- Three battery wires pass from a battery bay into the dry electronics box of a robotic mower. This part seals them where they cross the wall.
- The datum is the centre of the wall's hole, at the dry end of its grip.
- The hole is 16 mm across and its grip 3 mm long. On the dry side it widens to a recess 22 mm across and 1 mm deep.
- Wires, by x and y: two of 2.7 mm at (−2.5, −1.5) and (2.5, −1.5), and one of 2 mm at (0, 3.2).
- The wires already carry plugs, which pass the 16 mm hole but not a hole of the wire's size.
- The bay is opened in service and may get wet. The box must stay tight to IP66 for years outdoors.
- 100,000 a year.

The seal has to close on the wall and on three wires at once, without clamps. Soft silicone does both and keeps its spring in heat and frost. It is compression moulded.

The shank is 17.4 mm across, so the 16 mm hole squeezes it by 8 %. That pressure also shuts the wire holes, which are moulded at exactly the wires' sizes. The shank runs on past the 3 mm grip, where the free rubber swells and holds the plug in. It then tapers to about 15 mm at the tip, so it starts easily.

A head 21 mm across and 2 mm thick sits in the recess and stops the grommet from being pushed through. The wires' plugs cannot pass the small holes, so three straight knife cuts, one from the rim to each hole, made after moulding over the full length, let the wires in sideways. The squeeze closes those cuts too.

CAD program (OpenSCAD, mm):

```openscad
// Battery grommet.

$fn = 96;

GROMMET_D = 16;
GROMMET_T = 3;
GROMMET_SQUEEZE = 0.7;
BATTERY_HOLES = [[-2.5, -1.5, 2.7], [2.5, -1.5, 2.7], [0, 3.2, 2]];  // x, y and size of each wire in a grommet

eps = 0.01;

r = GROMMET_D / 2 + GROMMET_SQUEEZE;

module pin(at, z0, z1, d) {
    translate([at[0], at[1], min(z0, z1)])
        cylinder(d = d, h = abs(z1 - z0));
}

module plug() {
    difference() {
        rotate_extrude()
            polygon([
                [0, 2],
                [r + 1.2, 2],
                [r + 1.8, 0],
                [r + 0.05, 0],
                [r - 0.05, -GROMMET_T - 1],
                [r - 1.3, -GROMMET_T - 3],
                [0, -GROMMET_T - 3]
            ]);
        for (h = BATTERY_HOLES)
            pin([h[0], h[1]], -GROMMET_T - 3 - eps, 2 + eps, h[2]);
    }
}

plug();
```
